A bridge of about 3.5 kg runs on two profile rails on a bench machine, pushed by hand at up to 0.5 m/s. Design the block that ends its run and keeps the carriage on its rail. One stands at every rail end, so we need 240 a year.

Take the rail's end, at its middle and on the base's top, as datum. The rail is 15 mm wide and 15 high. At the ends where it can strike, the carriage arrives with a thin acetal seal plate first, 32 mm wide and reaching from 4 to 27 mm above the base. Fittings project from the carriage's end from 18.5 mm upward, and mustn't be hit. The base is 15 mm aluminium and can be tapped. It goes on for 10 mm past the rail's end, and for 18 mm to one side of the rail's middle.

Two blocks share 0.5 × 3.5 × 0.5² = 0.44 J, so the face matters more than strength. It meets a plastic seal plate, which a metal block could chip. I mill it from cast nylon.

It is 28 mm wide, which catches the seal for 6.5 mm on each side of the 15 mm rail. At 18 mm high it passes under the projecting fittings. At 10 mm thick it ends flush with the base.

Two M3 screws, 18 mm apart, go straight down into the base. Their heads sit in 6 mm counterbores 5 mm deep, which leaves 13 mm of nylon under them and 2 mm between counterbore and struck face. The upright corners have a 1 mm radius.

The part in build123d (millimetres):

```python
"""End stop. The origin is the middle of its underside, 5 mm past the rail's end; x runs along the rail, z up."""

from build123d import *

CLEAR = {2: 2.4, 3: 3.4, 4: 4.5, 5: 5.5, 6: 6.6}
SINK = {3: 6, 4: 7.5, 5: 9.5}
END_L, END_W, END_H, END_SPAN, END_SINK = 10, 28, 18, 18, 5
SIDES = (-1, 1)
END_HOLES = [(0, s * END_SPAN / 2) for s in SIDES]


def on_top(z, points):
    return Locations(*[(x, y, z) for x, y in points])


def sunk(m, depth):
    CounterBoreHole(CLEAR[m] / 2, SINK[m] / 2, depth)


def slab(length, width, thickness, corner):
    with BuildPart() as plate:
        with BuildSketch():
            RectangleRounded(length, width, corner)
        extrude(amount=thickness)
    return plate.part


with BuildPart() as stop:
    add(slab(END_L, END_W, END_H, 1))
    with on_top(END_H, END_HOLES):
        sunk(3, END_SINK)

result = stop.part
```
